An operator clamps sheet in a hand shear by pulling one lever over, and it must stay shut by itself. The lever turns on a fixed 20 mm stud with 15.2 mm between collar and circlip. Under the stud is a hardened flat pad, 15 mm wide and 70 mm long, whose top is 24.2 mm below the stud's axis when the clamp is open. In a swing of 110°, set by stops on the beam, the lever must push this pad down by about 8 mm and hold it against 1.6 kN. A bought grip with an M8 stud goes on the free end, which should rise at about 45° when open, within easy reach. It is oiled daily and used for every cut. We need 200 a year.

An eccentric made in one piece with the lever needs no link or catch. The hub is a disc of 26 mm radius with its centre 6.5 mm off the stud. Over 110° its lowest point goes down by 8.3 mm and ends 4° past dead centre, where the load can no longer push the lever open.

Lever and cam are cut as one outline from 15 mm C45 plate, then hardened, because the rim rubs on the pad at every cut. The plate's thickness fits the stud and matches the pad's width. At the thinnest place, by the lower flank, 10.3 mm of steel remains round the bore.

The arm is 360 mm long and leaves the hub along straight tangents, narrowing to an 11 mm end radius round the M8 hole. The straight flanks give the stops a plain face to meet.

The part in build123d (millimetres):

```python
"""Clamp lever. Origin: the stud's axis. Its hub is the eccentric."""

import math
from build123d import *

LEAD_IN = 0.5
CAM_R, CAM_THROW, CAM_WAY = 26, 6.5, 164  # the eccentric shuts 4 degrees past its dead centre
STUD_D = 20
LEVER_L = 360
LEVER_SLOPE = 44
LEVER_END_R = 11
PRESSER_T = 15
X = Vector(1, 0, 0)
UP = (Align.CENTER, Align.CENTER, Align.MIN)


def way(angle):
    """The direction in the plane of the cut that lies so far from +y toward +z."""
    return Vector(0, math.cos(math.radians(angle)), math.sin(math.radians(angle)))


def yz(*points):
    return [(p.Y, p.Z) for p in points]


def toward(at, z_way, x_way=None):
    return Plane(origin=at, x_dir=x_way, z_dir=z_way).location


def lever_flank(side):
    """The angle of the outward normal of the clamp lever's upper (1) or lower (-1) flank."""
    span = LEVER_END - CAM_CENTRE
    return math.degrees(math.atan2(span.Z, span.Y) + side * math.acos((CAM_R - LEVER_END_R) / span.length))


CAM_CENTRE, LEVER_END = way(CAM_WAY) * CAM_THROW, way(LEVER_SLOPE) * LEVER_L


def hole(at, along, d, depth):
    with Locations(toward(at, along)):
        Cylinder(d / 2, depth, align=UP, mode=Mode.SUBTRACT)


def mouth(at, along, d, width=LEAD_IN):
    """The lead-in of a hole."""
    with Locations(toward(at, along)):
        Cone(d / 2 + width, d / 2 - width, 2 * width, align=UP, mode=Mode.SUBTRACT)


upper, lower, along = way(lever_flank(1)), way(lever_flank(-1)), way(LEVER_SLOPE)
with BuildPart() as part:
    with BuildSketch(Plane.YZ):
        with BuildLine():
            cam = ThreePointArc(*yz(*(CAM_CENTRE + out * CAM_R for out in (upper, -along, lower))))
            end = ThreePointArc(*yz(*(LEVER_END + out * LEVER_END_R for out in (lower, along, upper))))
            Line(cam @ 1, end @ 0)
            Line(end @ 1, cam @ 0)
        make_face()
    extrude(amount=PRESSER_T, dir=X)
    hole((0, 0, 0), X, STUD_D, PRESSER_T)
    mouth((0, 0, 0), X, STUD_D)
    hole(LEVER_END, X, 8, PRESSER_T)

result = part.part
```
